Each of a transformer's three coils is pressed between two insulating plates. One design serves below and above; 2,400 a year.

From the limb's axis, x along the yoke, y rearwards, in mm:
- Coil bore: 148 x 180, corners R54. Barriers stand at x ±140.5.
- The coil curves about x ±20, y -36 and +46, out to R118. Its oil ducts lie between R75 and R103 and must stay open.
- Spacers 10 wide hold the coil off the plate, at y 0 and at 23° and 66° to x about those centres.
- Low-voltage bars, 40 wide, rise from y 92 to 121, already cranked rearwards when the upper plate is lowered.
- High-voltage leads rise within x ±32, y -124 to -150.
- Tapes 25 wide, 2 thick, cross the yoke's face at x ±142.
- Blocks 40 x 48 at x ±54, y ±114 press with 2 kN each.
- The high-voltage winding ends 22 from the plate and needs 32 to the yoke.
- Oil: 100 °C.

The plate must spread four point loads over the coil, insulate it from the yoke, and let oil, bars and leads through. Laminated pressboard does this in hot oil, and a router cuts every opening in one clamping.

- **Thickness 10 mm:** with the 22 mm to the winding it makes up the 32 mm to the yoke.
- **Outline 281 x 323 mm:** it reaches the barriers on both sides and covers the whole coil.
- **Rear slot, 46 mm wide:** it runs from the bore right out to the edge, because the plate has to come down past cranked bars.
- **Front notch, 66 mm wide:** for the high-voltage leads.
- **Eight oil slots, 42 x 14 mm:** they lie radially from R66 to R108, across all the ducts. At 12° and 34° they miss the spacers and the blocks.
- **Rebates 2.5 mm deep along both sides:** they clear the 2 mm tapes.

Each block bears with 2,000 / (40 x 48) = 1.0 MPa. Left and right match, so the same plate turned over serves below the coil.

The model, in CadQuery:

```python
"""Pressure plate."""

import cadquery as cq

SIDES = (-1, 1)
LIMB_PITCH = 284
YOKE_BAND_XS = (-LIMB_PITCH / 2, LIMB_PITCH / 2)
BAND_ROOM = 30
PLATE_REBATE = 2.5
COIL_CORNER_X, COIL_CORNER_Y = 20, 36
FORMER_R = (54, 56)
MAIN_DUCT_R = (82, 87)
PLATE_T = 10
PHASE_BARRIER_T = 3
PLATE_R = (LIMB_PITCH - PHASE_BARRIER_T) / 2 - COIL_CORNER_X
LEAD_NOTCH_W, BAR_NOTCH_W, OIL_SLOT, OIL_SLOT_R, OIL_SLOT_ANGLES = 66, 46, (42, 14), 87, (12, 34)
BAR_T = 5


def coil_block(radius, bars):
    """A block with a coil's outline, longer at the back by the lead bars that lie inside it."""
    return (
        cq.Workplane("XY")
        .center(0, bars * BAR_T / 2)
        .rect(2 * (COIL_CORNER_X + radius), 2 * (COIL_CORNER_Y + radius) + bars * BAR_T)
        .extrude(PLATE_T)
        .edges("|Z")
        .fillet(radius)
    )


def coil_rays(angles):
    """Frames that point out from the four corner centres of the outer layers, at these angles to the yoke."""
    return [
        cq.Location(
            cq.Vector(sx * COIL_CORNER_X, sy * (COIL_CORNER_Y + BAR_T) + BAR_T, 0),
            cq.Vector(0, 0, 1),
            90 - 90 * sx + sx * sy * angle,
        )
        for sy in SIDES
        for sx in SIDES
        for angle in angles
    ]


# for the LV bars
bar_notch = cq.Workplane("XY").box(BAR_NOTCH_W, LIMB_PITCH, PLATE_T, centered=(True, False, False))

# for the HV leads
lead_notch = (
    cq.Workplane("XY")
    .center(0, -COIL_CORNER_Y - MAIN_DUCT_R[0] - LIMB_PITCH / 2)
    .rect(LEAD_NOTCH_W, LIMB_PITCH)
    .extrude(PLATE_T)
    .edges("|Z")
    .fillet(6)
)

# oil slots across the three ducts
oil_slots = (
    cq.Workplane("XY")
    .pushPoints([ray * cq.Location(cq.Vector(OIL_SLOT_R, 0, 0)) for ray in coil_rays(OIL_SLOT_ANGLES)])
    .slot2D(*OIL_SLOT)
    .extrude(PLATE_T)
)

# on the yoke's side, for its bands
band_rebates = (
    cq.Workplane("XY", origin=(0, 0, PLATE_T - PLATE_REBATE))
    .pushPoints([(x, 0) for x in YOKE_BAND_XS])
    .rect(BAND_ROOM, 2 * LIMB_PITCH)
    .extrude(PLATE_REBATE)
)

result = (
    coil_block(PLATE_R, 2)
    .cut(coil_block(FORMER_R[0], 0))
    .cut(bar_notch)
    .cut(lead_notch)
    .cut(oil_slots)
    .cut(band_rebates)
)
```
